The hub joins five arms to a robot's tool plate and leads vacuum to them in two separate circuits; angles count from the plate's flat, heights from the hub's underside. Arms at ±36°, ±108° and 180° bear on upright faces 51.5 mm from the axis, each with a 49 x 32 mm root, four M4 screws on 40 x 20 mm, two 7 mm square spigots on their corners, 32 mm apart and 2 mm high, and a 6 mm air port at height 19 mm, sealed by a 9 x 3 mm O-ring; the plate on top has a 20 mm bore 13.5 mm deep, M5 threads at 29 mm radius at 45°, 135°, 225° and 315°, and a 4 mm pin at the same radius at 0°, 7 mm proud. Hexagonal G1/8 bushes, 17 mm across flats and 10 mm long, sit underneath at 30 mm radius, at −80° for arms ±36° and 180° and at +80° for ±108°; a knock puts 22 N m on one arm, and five hubs are needed a year.

Two circuits must cross inside a block 32 mm high. Milling would need plugged cross drillings, so the hub is printed solid in ABS, underside down, with pointed roofs on its airways. The flats, grooves and seats are then milled.

- **Near circuit:** a 12 mm chamber joins its three arms. The passage from 180° dives to 8.5 mm height under the far circuit's bridge, leaving about 3 mm of wall. The passages at ±36° bend aside, since a straight radial one would pass 4.5 mm from an M5 screw's centre and cut its hole.
- **Seals:** grooves 2.3 mm deep squeeze the O-rings by 23 %.
- **Screws:** 5.6 mm holes take brass inserts for the arms. 8.1 mm through holes take metal sleeves for the M5 screws, so no preload rests on ABS.
- **Plate:** a 19.8 mm spigot, 11.5 mm high, centres it.
- **Bushes:** hexagon pockets 9.2 mm deep leave them 0.8 mm proud, so a fitting seals on brass.

The model, in CadQuery:

```python
"""Hub, from its underside up. The plate's flat lies at CLOCK, 54 degrees clockwise from x as seen from above; ARM_ANGLES and INLET_ANGLES count from x."""

import math
import cadquery as cq

ARMS = 5
ARM_ANGLES = [-90 + 360 / ARMS * k for k in range(ARMS)]
ROOT_SCREWS = (40, 20)
CHANNEL_D = 6  # all printed channels are lined with thin epoxy to make them airtight
CHANNEL_RISE = 3  # over the hub's mid-height
PILOT_AF, PILOT_H, PILOT_CORNER, PILOT_SPACING = 7, 2, 1.5, 32  # two square spigots on their corners, which print without support
PILOT_PLAY, PILOT_END_PLAY = 0.1, 0.5  # milled; only the root plate bears on the hub, so the groove alone sets the seal's squeeze
LEAD_IN = 0.5
BOND_LINE = 0.15  # of toughened epoxy, in the bushes' milled pockets
HUB_D, HUB_H = 114, 32
HUB_FLAT_R = 51.5
SPIGOT_H, SPIGOT_PLAY = 11.5, 0.2
CHAMBER_D, CHAMBER_X = 12, 6  # joins the three arms of the near circuit; it lies off the axis, toward the plate's flat
BRIDGE_X = -9  # the far circuit joins its two arms straight across the hub
DIP_Z, DIP_L, DIP_START = 8.5, 18, 42  # one passage of the near circuit dives under that bridge
DETOUR_R, DETOUR_ANGLE = 43, 15  # its other two bend round the plate's screws
PASSAGE_BEND = 8
PORT_LAND = 5  # each passage is round for this length behind its seal
ORING_BORE = 9
GROOVE_DEPTH = 2.3
GROOVE_W = 4
INSERT_D = 5.6
INSERT_HOLE_L = 12
INLET_R, INLET_SPREAD = 30, 80  # the two bushes, at equal angles from the plate's flat
RISER_D = 7
PIN_IN_HUB, PIN_PLAY = 7, 0.2  # the spring pin that clocks the plate
CLOCK = -54
PLATE_BORE = 20
FIX_R = 29
FIX_ANGLES = [45, 135, 225, 315]
PIN_ANGLES = [0, 180]  # the second hole is spare
BUSH_AF = 17
BUSH_L = 10
BUSH_PROUD, BUSH_POCKET_CORNER = 0.8, 2.2  # it stands on the pocket's floor and proud of the hub, so the gasket meets brass only
FIX_SLEEVE_D = 8
SLEEVE_PLAY = 0.1
ROOT_LEAD_IN = 0.3  # of the holes for the inserts
PIN_D = 4
PASSAGE_Z = HUB_H / 2 + CHANNEL_RISE
BUSH_DEPTH = BUSH_L - BUSH_PROUD
INLET_ANGLES = [CLOCK - INLET_SPREAD, CLOCK + INLET_SPREAD]


def polar(radius, angle, z=0):
    return cq.Vector(radius * math.cos(math.radians(angle)), radius * math.sin(math.radians(angle)), z)


def root_face(angle):
    """A flat of the hub, z outward and y up."""
    return cq.Workplane(cq.Plane(polar(HUB_FLAT_R, angle, HUB_H / 2), polar(1, angle + 90), polar(1, angle)))


def teardrop(plane):
    """Section of the vacuum channels: its point, along +y, lets the printer close the roof without support."""
    r = CHANNEL_D / 2
    side = r * math.sqrt(0.5)
    return cq.Workplane(plane).moveTo(-side, side).threePointArc((0, -r), (side, side)).lineTo(0, 2 * side).close()


def hub_passage(*corners):
    """A channel through the given corners, whose angles count from the plate's flat. It starts level."""
    corners = [cq.Vector(corner) for corner in corners]
    way = cq.Wire.makePolygon(corners).fillet(PASSAGE_BEND)
    heading = (corners[1] - corners[0]).normalized()
    start = cq.Plane(corners[0], cq.Vector(0, 0, 1).cross(heading), heading)
    return teardrop(start).sweep(way).rotate((0, 0, 0), (0, 0, 1), CLOCK)


def riser(diameter, floor):
    """An upright airway, with a pointed roof over the passages that meet it."""
    r, eaves = diameter / 2, PASSAGE_Z + CHANNEL_D / 3
    section = cq.Workplane("XZ").polyline([(0, floor), (r, floor), (r, eaves), (0, eaves + r)]).close()
    return section.revolve(360, (0, 0, 0), (0, 1, 0))


def prism(sides, across_flats, height):
    """A regular prism on z = 0, with a corner on +x."""
    return cq.Workplane().polygon(sides, across_flats / math.cos(math.pi / sides)).extrude(height)


def polygon_pocket(sides, across_flats, corner, depth):
    """A pocket with rounded corners, down from z = 0, and its lead-in, which runs on above the mouth."""
    lead_in = (
        prism(sides, across_flats + 4 * LEAD_IN, 3 * LEAD_IN)
        .edges("|Z").fillet(corner + 2 * LEAD_IN)
        .faces("<Z").edges().chamfer(2 * LEAD_IN)
        .translate((0, 0, -LEAD_IN))
    )
    return prism(sides, across_flats, -depth).edges("|Z").fillet(corner).union(lead_in)


flats = [root_face(a) for a in ARM_ANGLES]
pentagon = prism(ARMS, 2 * HUB_FLAT_R, HUB_H).rotate((0, 0, 0), (0, 0, 1), ARM_ANGLES[0] + 180 / ARMS)
spigot = (
    cq.Workplane(origin=(0, 0, HUB_H))
    .circle((PLATE_BORE - SPIGOT_PLAY) / 2)
    .extrude(SPIGOT_H)
    .faces(">Z").edges().chamfer(LEAD_IN)
)
hub = (
    cq.Workplane()
    .circle(HUB_D / 2)
    .extrude(HUB_H)
    .intersect(pentagon)
    .faces("|Z").edges().chamfer(LEAD_IN)
    .union(spigot)
)

# each flat: pockets for the arm's pilots, seal groove, port and four insert holes
pilot = polygon_pocket(4, PILOT_AF + 2 * PILOT_PLAY, PILOT_CORNER + PILOT_PLAY, PILOT_H + PILOT_END_PLAY)
for flat in flats:
    for x in (-PILOT_SPACING / 2, PILOT_SPACING / 2):
        hub = hub.cut(pilot.translate((x, 0, 0)).val().moved(flat.plane.location))
    hub = (
        hub.copyWorkplane(flat)
        .moveTo(0, CHANNEL_RISE)
        .circle(ORING_BORE / 2 + GROOVE_W)
        .circle(ORING_BORE / 2)
        .cutBlind(-GROOVE_DEPTH)
        .moveTo(0, CHANNEL_RISE)
        .circle(CHANNEL_D / 2)
        .cutBlind(-PORT_LAND)
        .rarray(*ROOT_SCREWS, 2, 2)
        .cskHole(INSERT_D, INSERT_D + 2 * ROOT_LEAD_IN, 90, INSERT_HOLE_L)
    )

# near circuit: from its bush to a chamber, and on to the two arms beside the plate's flat and the arm opposite
port, step = HUB_FLAT_R - PORT_LAND, 360 / ARMS
chamber = cq.Vector(CHAMBER_X, 0, PASSAGE_Z)
hub = hub.cut(riser(CHAMBER_D, DIP_Z - CHANNEL_D / 2 - 0.5).translate(polar(CHAMBER_X, CLOCK)))
hub = hub.cut(hub_passage(polar(INLET_R, -INLET_SPREAD, PASSAGE_Z), chamber - cq.Vector(0, CHAMBER_D / 4, 0)))
for way in (1, -1):
    angle = way * step / 2
    hub = hub.cut(
        hub_passage(
            polar(port, angle, PASSAGE_Z),
            polar(DETOUR_R, angle, PASSAGE_Z),
            polar(FIX_R, angle - way * DETOUR_ANGLE, PASSAGE_Z),
            chamber + polar(CHAMBER_D / 3, angle),
        )
    )
hub = hub.cut(
    hub_passage((-port, 0, PASSAGE_Z), (-DIP_START, 0, PASSAGE_Z), (BRIDGE_X - DIP_L / 2, 0, DIP_Z), (CHAMBER_X, 0, DIP_Z))
)

# far circuit: from its bush to a bridge between the other two arms
angle = 1.5 * step
bend = BRIDGE_X / math.cos(math.radians(angle))
hub = hub.cut(
    hub_passage(*[polar(r, a, PASSAGE_Z) for r, a in ((port, angle), (bend, angle), (bend, -angle), (port, -angle))])
)
inlet = polar(INLET_R, INLET_SPREAD, PASSAGE_Z)
hub = hub.cut(hub_passage(inlet, (BRIDGE_X, inlet.y, PASSAGE_Z)))

# hexagon pockets for the two bushes, and their risers
pocket = polygon_pocket(6, BUSH_AF + 2 * BOND_LINE, BUSH_POCKET_CORNER, BUSH_DEPTH)
for a in INLET_ANGLES:
    underside = cq.Plane(polar(INLET_R, a), polar(1, a), (0, 0, -1))
    hub = hub.cut(pocket.val().moved(underside.location))
    hub = hub.cut(riser(RISER_D, 0).translate(polar(INLET_R, a)))

# sleeves and pin of the changer plate
sleeve_hole, pin_hole = FIX_SLEEVE_D + SLEEVE_PLAY, PIN_D + PIN_PLAY
hub = (
    hub.copyWorkplane(cq.Workplane(origin=(0, 0, HUB_H)))
    .pushPoints([polar(FIX_R, CLOCK + a) for a in FIX_ANGLES])
    .cskHole(sleeve_hole, sleeve_hole + 2 * LEAD_IN, 90, HUB_H)
    .pushPoints([polar(FIX_R, CLOCK + PIN_ANGLES[0])])
    .cskHole(pin_hole, pin_hole + 2 * LEAD_IN, 90, PIN_IN_HUB + 1)
)

result = hub
```
